On a forklift's fork frame, two horizontal bars lie one above the other, each 40 thick, with a clear 207 between them. This piece ties their left ends together and carries one post of the load's backrest. The post lies against its outer side and is held by two M12 bolts, 34 and 174 above the lower bar's upper edge, midway in the bars' thickness. The bolts pass through 12 of post and are 30 long. If the truck stops hard, the load pushes that post with 1 kN, as much as 859 above the lower bar. Forks hang on the front of the bars and slide along them, so nothing may stand proud there. Sixty a year are needed.

The piece is a short strut with two threads, so it is sawn from 40 × 20 flat bar in S355, 207 long. The 40 mm matches the bars, which keeps both faces flush for the forks, and no milling is needed.

The 20 mm thickness comes from the bolts. 18 mm of each M12 reaches past the post, and the thread runs right through the bar, so the bolt has 1.5 diameters of grip and doesn't come out at the far side.

A push of 1 kN acts 755 mm above the middle of the two bolts. Over their spacing of 140 that is 755 / 140 = 5.4 kN on each, plus half the push, about 6 kN across an M12 bolt. The ends are welded to the two bars. On a square end, a bead over the joint would stand some 2 mm proud, under the forks in front and under the post outside, and grinding it off would leave hardly any weld. So each end is ground to a bevel of 8 mm at 45° along its outer and its inner edge, with 4 mm of flat left between them to meet the bar. The welds fill the bevels, and are then ground flush on the front and the outer side.

The part in build123d (millimetres):

```python
"""End upright. z counts up from the floor: the lower bar's upper edge lies at z = 191. The bars' front is y = 1230, and the post bears on the face x = 0."""

from build123d import *

X = Vector(1, 0, 0)
PLATE = 20  # thickness of the flat bar
BAR_Y = 1190
BAR = (680, 40, 100)
BAR_LOW = 91
BAR_SPAN = 407
BAR_FACE, BAR_TOP = BAR_Y + BAR[1], BAR_LOW + BAR_SPAN
BAR_MID = BAR_Y + BAR[1] / 2
POST_BOLTS = [(BAR_MID, 225), (BAR_MID, 365)]
BEVEL = 8  # at 45 degrees; the welds to the bars fill it, and are ground flush


def at_x(x, points):
    return [(x, y, z) for y, z in points]


def seats(points, way):
    """A place at each point, its own z along way."""
    return [Plane(origin=p, z_dir=way).location for p in points]


def outline(*corners):
    """A closed sketch through (u, v) corners; a third number rounds the corner."""
    with BuildSketch() as sketch:
        Polygon(*[c[:2] for c in corners], align=None)
        for u, v, radius in [c for c in corners if len(c) == 3]:
            fillet(sketch.vertices().sort_by_distance((u, v, 0))[0], radius)
    return sketch.sketch


def panel(us, vs, radius=0):
    return outline(*[(us[i], vs[j], radius)[: 3 if radius else 2] for i, j in ((0, 0), (1, 0), (1, 1), (0, 1))])


def along_x(sketch, x0, x1, mode=Mode.ADD):
    """Extrudes a sketch in (y, z)."""
    extrude(Plane.YZ.offset(x0) * sketch, x1 - x0, dir=X, mode=mode)


def bosses(points, way, d, length, mode=Mode.ADD):
    with Locations(*seats(points, way)):
        Cylinder(d / 2, length, align=(Align.CENTER, Align.CENTER, Align.MIN), mode=mode)


def holes(points, way, d, depth):
    bosses(points, way, d, depth, Mode.SUBTRACT)


with BuildPart() as upright:
    along_x(panel((BAR_Y, BAR_FACE), (BAR_LOW + BAR[2], BAR_TOP - BAR[2])), 0, PLATE)
    chamfer(upright.edges().filter_by(Axis.Y), BEVEL)  # the outer and inner edge of both ends
    holes(at_x(0, POST_BOLTS), X, 12, PLATE)

result = upright.part
```
